An instrument cable in a 14 mm metal conduit runs down the outside of a painted steel post on a transformer. Design the small support that holds it with one ordinary cable tie. The conduit is upright, its axis 38 mm in front of the post's flat face, and it must never rub on the paint. The conduit is laid on from the side and can't be threaded through anything. Only its own weight and wind load the support, which stays outdoors for decades and is fixed to the post for good. 150 a year.

The part only has to offer a flat rest at the right distance and somewhere to pass a tie. A strip of S235, 16 mm wide and 4.76 thick, laser cut and bent once, does both. It is welded to the post and painted with it, so there is no screw hole to rust.

The short leg brings the outer face to 31 mm from the post. A 14 mm conduit lying on it has its axis at 38. The long leg reaches 42 mm sideways. A 6 mm hole sits 24 mm along it, and the conduit lies between the hole and the free end. The tie goes through the hole and round the end, so the conduit can't slide off, and nothing has to be threaded. The bend's inside radius is 6 mm.

CAD program (build123d, mm):

```python
"""Cable arm. A flat that holds a conduit off the paint; the tie passes through its hole. The post's face is z = 0, and +y is up, along the conduit."""

from build123d import *

PLATE_5 = 4.76
POST_BEND = 6
CONDUIT_D = 14
CLIP_OFF = 38
CLIP_L = 42
CLIP_W = 16
CLIP_HOLE = 6
CLIP_HOLE_X = 24
UP = (Align.CENTER, Align.CENTER, Align.MIN)


def bent(middle, thick, radius, width, across=(0, 0, 1)):
    """Sheet bent along the corners of its middle line, with that inside radius; half the width lies to each side."""
    with BuildPart() as part:
        with BuildLine() as path:
            FilletPolyline(*middle, radius=radius + thick / 2)
        with BuildSketch(Plane(middle[0], x_dir=across, z_dir=Vector(middle[1]) - Vector(middle[0]))):
            Rectangle(width, thick)
        sweep(path=path.wire())
    return part.part


z = CLIP_OFF - CONDUIT_D / 2 - PLATE_5 / 2
with BuildPart() as part:
    add(bent([(0, 0, 0), (0, 0, z), (CLIP_L, 0, z)], PLATE_5, POST_BEND, CLIP_W, across=(0, 1, 0)))
    with Locations((CLIP_HOLE_X, 0, 0)):
        Cylinder(CLIP_HOLE / 2, CLIP_OFF, align=UP, mode=Mode.SUBTRACT)

result = part.part
```
